- Keeps a palletizing robot's load level, by tying the wrist to a crank at the elbow.
- Datum: the crank pivot; the wrist pivot lies 1,050 mm away. Depth runs from the wrist-side face.
- Crank end: a 35 mm pin in two 32007 bearings (62 mm outside), with a 62 mm circlip at depth 32 to 34, a 75 × 8 mm cap at the datum face and a 7 mm seal ending at 58.
- Wrist end: holds a pressed 35 mm pin pointing out of the datum face. The underside of its 50 × 8 mm head is at depth 38. The wrist's two bearings on this pin centre 27 mm out from the datum face.
- Room in depth: −2 to 60.
- End stop: a pad meets the lower edge 56 mm from the crank pivot and 24 mm below the pivots' line, with up to 15 kN.
- Working pull: up to 7.8 kN. The load tilts as the link stretches, on a lever of 80 mm.
- 120 a year.

Stretch matters more than strength here. An I-section 48 mm deep and 32 mm thick, with 8 mm flanges and a 10 mm web, has about 830 mm². At 7.8 kN it lengthens by 7,800 × 1,050 / (170,000 × 830) = 0.06 mm, which tilts the load by 0.04°.

That counts on bearings that hold both pins square. The pull enters at the wrist 51 mm to one side of the I-section's middle, and at the crank 9 mm to the other. If the pins could lean freely, the link would bow sideways: the last pocket would carry 7.8 kN × 46 mm = 360 N m on 2,900 mm³, or about 134 MPa with the pull itself. Ductile iron of the common grades yields at 250 MPa or more, so it holds. But the pivots would part by about 0.6 mm and the load would tilt by 0.4°. The true tilt lies between the two, and has to be measured on the first robot.

In the link's own plane, the stop sets the hardest case. Its 15 kN lands where the link is solid, between the eye and the first pocket. Just beyond, the I-section carries about 775 N m at 79 MPa. The 48 mm depth puts the lower edge where the pad expects it.

I cast it in ductile iron, with four pockets a side between solid bridges. The pivots lie in line with the body, so it can be straight.

The bearing eye is 58 mm long and the pin eye 46 mm, both 92 mm across and flush on the wrist side. A single bore with a circlip groove aligns both bearings. Two 6.6 mm holes hold the link for boring.

CAD program (build123d, mm):

```python
"""Upper link. The crank pivot is at x = z = 0, the wrist pivot at x = 1050. The datum face lies at y = 122, and depth runs toward +y."""

import math
from collections import defaultdict, namedtuple
from functools import cache
from build123d import *

ARM = 1050
DRAFT = 1.5
Round = namedtuple("Round", "x y r")         # an outline runs round this circle (r < 0: a hollow)
Corner = namedtuple("Corner", "x y r")       # an outline turns at this point, rounded by r
Spot = namedtuple("Spot", "at out")          # a place on a face, and the way out of that face


def polar(radius, angle, centre=(0, 0)):
    return centre[0] + radius * math.cos(math.radians(angle)), centre[1] + radius * math.sin(math.radians(angle))


def disc(d, centre=(0, 0)):
    return [Round(*centre, d / 2)]


def near(y, points):
    return [Spot((x, y, z), (0, -1, 0)) for x, z in points]


def far(y, points):
    return [Spot((x, y, z), (0, 1, 0)) for x, z in points]


def lifted(spots, by):
    return [Spot(tuple(a + by * o for a, o in zip(s.at, s.out)), s.out) for s in spots]


LEAD_IN = 0.8
HOLD_HOLE = 6.6                              # through a casting, for the screws that hold it while it is bored
EYE, EYE_LENGTH, EYE_GAP, BOSS_LENGTH = 92, 58, 2, 46
PIN = 35
PIN_HEAD = 50
PIN_HEAD_HEIGHT = 8
BEARING_WIDTH = 18
CUP_SEAT = 61.95
CIRCLIP, CIRCLIP_GROOVE, CIRCLIP_GROOVE_WIDTH = 2, 65, 2.15      # DIN 472 for a 62 bore: both cups stand on it
CAP = 75
CAP_DEPTH = 8
NUT_AT = 3
NUT_HEIGHT = 11
FIRST_SEAT = NUT_AT + NUT_HEIGHT + BEARING_WIDTH        # depth of the circlip under the cap face
SECOND_SEAT = FIRST_SEAT + CIRCLIP
POST_Y = 62                                  # cap face of the wrist's eye, in which this link's pin turns
LINK_Y = POST_Y + EYE_LENGTH + EYE_GAP       # the link's datum face, with the cap
LINK_PARTING, LINK_THICK, LINK_WEB, LINK_FLANGE = LINK_Y + 24, 32, 10, 8
UPPER_DEPTH, UPPER_PADS = 48, [61 + 232 * k for k in range(5)]
LINK_PAD = 28
SIDE = Plane.XZ                              # sketches across the arm's plane; its normal is -y


def tangent(a, b):
    """Heading of the straight that leaves circle a and meets circle b."""
    lean = (b.r - a.r) / math.hypot(b.x - a.x, b.y - a.y)
    return math.atan2(b.y - a.y, b.x - a.x) - math.asin(round(lean) if abs(abs(lean) - 1) < 1e-9 else lean)


def swing(before, after):
    return (after - before + math.pi) % math.tau - math.pi


def rounds(outline, closed=True):
    """An outline, counter-clockwise, as the circles that it runs round."""
    if len(outline) == 1:
        return list(outline)
    bare = [Round(c.x, c.y, 0) if isinstance(c, Corner) else c for c in outline]
    ways = [tangent(a, b) for a, b in zip(bare, bare[1:] + bare[:1])]
    found = []
    for k, c in enumerate(outline):
        if isinstance(c, Corner) and c.r and (closed or 0 < k < len(outline) - 1):
            turn = swing(ways[k - 1], ways[k])
            r, inward = math.copysign(c.r, turn), ways[k - 1] + turn / 2 + math.pi / 2
            found.append(Round(*polar(r / math.cos(turn / 2), math.degrees(inward), c), r))
        else:
            found.append(bare[k])
    return found


Run = namedtuple("Run", "start end centre r heading turn")      # a straight (turn 0) or an arc


def runs(outline, inset=0, closed=True):
    """The straights and arcs of an outline, moved to its left by inset."""
    circles = [Round(c.x, c.y, c.r - inset) for c in rounds(outline, closed)]
    on = lambda c, heading: polar(c.r, math.degrees(heading) - 90, c)
    if len(circles) == 1:
        return [Run(on(circles[0], a), on(circles[0], a + math.pi), circles[0][:2], circles[0].r, a, math.pi) for a in (0, math.pi)]
    pairs = list(zip(circles, circles[1:] + circles[:closed]))
    ways, found = [tangent(a, b) for a, b in pairs], []
    for k, (a, b) in enumerate(pairs):
        found.append(Run(on(a, ways[k]), on(b, ways[k]), None, 0, ways[k], 0))
        if closed or k < len(pairs) - 1:
            after = ways[(k + 1) % len(ways)]
            turn = (after - ways[k]) % math.tau if b.r > 0 else -((ways[k] - after) % math.tau)
            found.append(Run(on(b, ways[k]), on(b, after), b[:2], b.r, ways[k], turn))
    return found


def length_of(run):
    return run.r * run.turn if run.turn else math.dist(run.start, run.end)


def point_on(run, share):
    """Point and heading at that share of a run."""
    heading = run.heading + run.turn * share
    if run.turn:
        return polar(run.r, math.degrees(heading) - 90, run.centre), heading
    return polar(length_of(run) * share, math.degrees(heading), run.start), heading


def edges_of(path, z=0):
    return [Edge.make_three_point_arc((*r.start, z), (*point_on(r, 0.5)[0], z), (*r.end, z)) if r.turn else Edge.make_line((*r.start, z), (*r.end, z))
            for r in path if length_of(r) > 1e-6]


def wire(outline, inset=0, z=0):
    if len(outline) == 1:
        return Wire([Edge.make_circle(outline[0].r - inset, Plane((outline[0].x, outline[0].y, z)))])
    return Wire(edges_of(runs(outline, inset), z))


def drafted(outline, low, high, parting, edge=(0, 0), inset=0, plane=Plane.XY, draft=DRAFT):
    """A cast body from low to high: widest at the parting, drafted away from it, its two end edges rounded."""
    widest = min(max(parting, low), high)
    solid = Solid.make_loft([wire(outline, inset + abs(z - widest) * math.tan(math.radians(draft)), z) for z in sorted({low, widest, high})], ruled=True)
    for z, r in zip((low, high), edge):
        if r:
            solid = solid.fillet(r, [e for e in solid.edges() if abs(e.start_point().Z - z) + abs((e @ 0.5).Z - z) < 1e-4])
    return plane * solid


def slab(outline, y0, y1, parting, edge=(0, 0), inset=0):
    """The same across the arm's plane, from y0 to y1."""
    return drafted(outline, -y1, -y0, -parting, edge[::-1], inset, SIDE)


def blended(solid, r, where=lambda at: True):
    """Fillets a casting's inside corners: all, or those whose middle lies where asked."""
    sides, corners = defaultdict(list), []
    for face in solid.faces():
        for edge in face.edges():
            sides[edge].append(face)
    for edge, faces in sides.items():
        if len(faces) == 2 and where(edge @ 0.5):
            a, b = (face.normal_at(edge @ 0.5) for face in faces)
            corners += [edge] * (a.dot(b) < 0.96 and solid.is_inside(edge @ 0.5 + (a - b).normalized() * 0.2))
    return solid.fillet(r, corners)


def place(spot, spin=0):
    across = (0, 1, 0) if abs(spot.out[0]) > 0.999 else (1, 0, 0) if abs(spot.out[0]) < 1e-9 else Vector(0, 0, 1).cross(Vector(spot.out)) if abs(spot.out[2]) < 1e-9 else (0, 1, 0)
    return Plane(spot.at, across, spot.out).location * Rot(0, 0, spin)


def turned_solid(profile):
    """A solid of revolution about z through (diameter, z)."""
    return Solid.revolve(Face(Wire.make_polygon([(d / 2, 0, z) for d, z in profile])), 360, Axis.Z)


def bore(spots, *steps, lead=0, over=0):
    """Stepped holes: each step is (diameter, depth under the face). over: they also clear what stands above the face."""
    mouth = steps[0][0] + 2 * lead
    profile, depth = [(0, over), (mouth, over)] + [(mouth, 0)] * bool(over and lead), lead
    for k, (d, to) in enumerate(steps):
        profile += [(d, -depth)] * bool(k or lead) + [(d, -to)]
        depth = to
    tool = turned_solid(profile + [(0, -depth)])
    add([place(s) * tool for s in spots], mode=Mode.SUBTRACT)


def bearing_eye(spot):
    """Cap recess, and one bore for both cups with the circlip's groove between them."""
    bore([spot], (CAP, CAP_DEPTH), (CUP_SEAT, FIRST_SEAT), (CIRCLIP_GROOVE, FIRST_SEAT + CIRCLIP_GROOVE_WIDTH), lead=LEAD_IN)
    bore([Spot(lifted([spot], -EYE_LENGTH)[0].at, tuple(-o for o in spot.out))], (CUP_SEAT, EYE_LENGTH - SECOND_SEAT), lead=LEAD_IN)


def pin_eye(spot):
    """The pin's press seat, with a recess for its head."""
    bore([spot], (PIN_HEAD + 2, PIN_HEAD_HEIGHT), (PIN, BOSS_LENGTH), lead=LEAD_IN)


def bowed(u, v, bow):
    """A point of a link that bows by so much at its middle: u along the chord, v off the centre line."""
    if not bow:
        return u, v
    radius = (ARM ** 2 / 4 + bow ** 2) / (2 * bow)
    return polar(radius + v, math.degrees(math.acos((u - ARM / 2) / radius)), (ARM / 2, bow - radius))


def link_band(u0, u1, half, bow, r):
    """The outline of a stretch of a link."""
    ends = [Round(*bowed(u, v * (half - r), bow), r) for u, v in ((u0 + r, 1), (u0 + r, -1), (u1 - r, -1), (u1 - r, 1))]
    if not bow:
        return ends
    radius = (ARM ** 2 / 4 + bow ** 2) / (2 * bow)
    centre = (ARM / 2, bow - radius)
    return [*ends[:2], Round(*centre, half - radius), *ends[2:], Round(*centre, radius + half)]


def link_holes(pads, bow):
    """In the web next to each eye: they hold the link for boring."""
    return [bowed(u, 0, bow) for u in (pads[0] + 32, pads[-1] - 32)]


@cache
def link_body(depth, bow, pads, bearing_at):
    y0, y1 = LINK_PARTING - LINK_THICK / 2, LINK_PARTING + LINK_THICK / 2
    with BuildPart() as part:
        add(slab(link_band(0, ARM, depth / 2, bow, 8), y0, y1, LINK_PARTING, (3, 3)))
        for a, b in zip(pads, pads[1:]):
            pocket = link_band(a + 20, b - 20, depth / 2 - LINK_FLANGE, bow, 10)
            add([slab(pocket, y0 - 1, LINK_PARTING - LINK_WEB / 2, y0 - 1, (0, 3)), slab(pocket, LINK_PARTING + LINK_WEB / 2, y1 + 1, y1 + 1, (3, 0))], mode=Mode.SUBTRACT)
        add([slab(disc(LINK_PAD, bowed(u, 0, bow)), y0 - 2, y1 + 2, LINK_PARTING, (1, 1)) for u in pads])
        add(slab(disc(EYE, (bearing_at, 0)), LINK_Y, LINK_Y + EYE_LENGTH, LINK_PARTING, (2, 2)))
        add(slab(disc(EYE, (ARM - bearing_at, 0)), LINK_Y, LINK_Y + BOSS_LENGTH, LINK_PARTING, (2, 2)))
    return blended(part.part.solid(), 5, lambda at: min(math.hypot(x - at.X, at.Z) for x in (0, ARM)) < EYE / 2 + 0.5)


UPPER_LINK = (UPPER_DEPTH, 0, tuple(UPPER_PADS), 0)


def link(depth, bow, pads, bearing_at):
    with BuildPart() as part:
        add(link_body(depth, bow, pads, bearing_at))
        bearing_eye(near(LINK_Y, [(bearing_at, 0)])[0])
        pin_eye(far(LINK_Y + BOSS_LENGTH, [(ARM - bearing_at, 0)])[0])
        bore(near(LINK_Y, link_holes(pads, bow)), (HOLD_HOLE, BOSS_LENGTH))
    return part.part


result = link(*UPPER_LINK)
```
